- Job: stands between a steering gearbox's flank and the plate that carries it, one on each side.
- Datum: the flank, at the middle of two M8 threads 36 mm apart and 15 mm deep, in line with the steering column.
- The plate's inner face is parallel to the flank, 47 mm away.
- Two M10 studs come through the plate, 80 mm apart on the same line and about the same middle. They enter 15 and 20 mm.
- The studs are loosened and tightened by hand whenever the robot is set to a van.
- Peak load: 310 N at the plate, square to the column and parallel to the flank.
- Quantity: 10 a year.

Four fixings lie on one line, so the part is a round-ended bar, 102 × 22 mm and 47 mm deep, milled from a 6061 block. The M10 threads sit at the ends and run 23 mm deep, past the longer stud's 20 mm. The M8 screws stand between them, 22 mm from each, and go in from the plate's side.

Their heads sink 20 mm. That leaves 27 mm under them, so a stock M8 × 40 reaches 13 mm into the gearbox, and the outer face stays flat for the plate.

The load tries to roll the block over its long edge: 310 N × 47 mm = 14.6 Nm. Across half of the 22 mm width that is 1.3 kN, shared by two M8 screws, well within their preload. A 14 mm hole goes through the middle.

The part in CadQuery (millimetres):

```python
"""Cradle."""

import cadquery as cq

PLATE_8 = 7.94
PITCH = {3: 0.5, 4: 0.7, 5: 0.8, 6: 1, 8: 1.25, 10: 1.5, 12: 1.75}
CLEAR = {3: 3.4, 4: 4.5, 5: 5.5, 6: 6.6, 8: 9, 10: 11, 12: 13}
CAP_HEAD = {3: 5.5, 4: 7, 5: 8.5, 6: 10, 8: 13, 10: 16, 12: 18}
UPRIGHT_T = 25
UPRIGHT_Y = 135
UPRIGHT_IN = UPRIGHT_Y - UPRIGHT_T
TILT_R = 80
CRADLE_W, CRADLE_END, CRADLE_SCREW = 22, 11, 18
GEARBOX_HALF = 55


def tapped(body, places, m, deep):
    """Blind threads, drilled three pitches deeper."""
    return (
        body.faces(">Z").workplane()
        .pushPoints(places)
        .cboreHole(round(m - PITCH[m], 1), m, deep, depth=deep + 3 * PITCH[m])
    )


def counterbored(body, places, m, sunk):
    return (
        body.faces(">Z").workplane()
        .pushPoints(places)
        .cboreHole(CLEAR[m], CAP_HEAD[m] + 1, sunk)
    )


CRADLE_T = UPRIGHT_IN - PLATE_8 - GEARBOX_HALF


def make_cradle():
    cradle = (
        cq.Workplane("XY")
        .slot2D(TILT_R + 2 * CRADLE_END, CRADLE_W)
        .extrude(CRADLE_T)
    )
    cradle = tapped(cradle, [(side * TILT_R / 2, 0) for side in (-1, 1)], 10, 23)
    cradle = counterbored(cradle, [(side * CRADLE_SCREW, 0) for side in (-1, 1)], 8, 20)
    return cradle.faces(">Z").workplane().hole(14)


result = make_cradle()
```
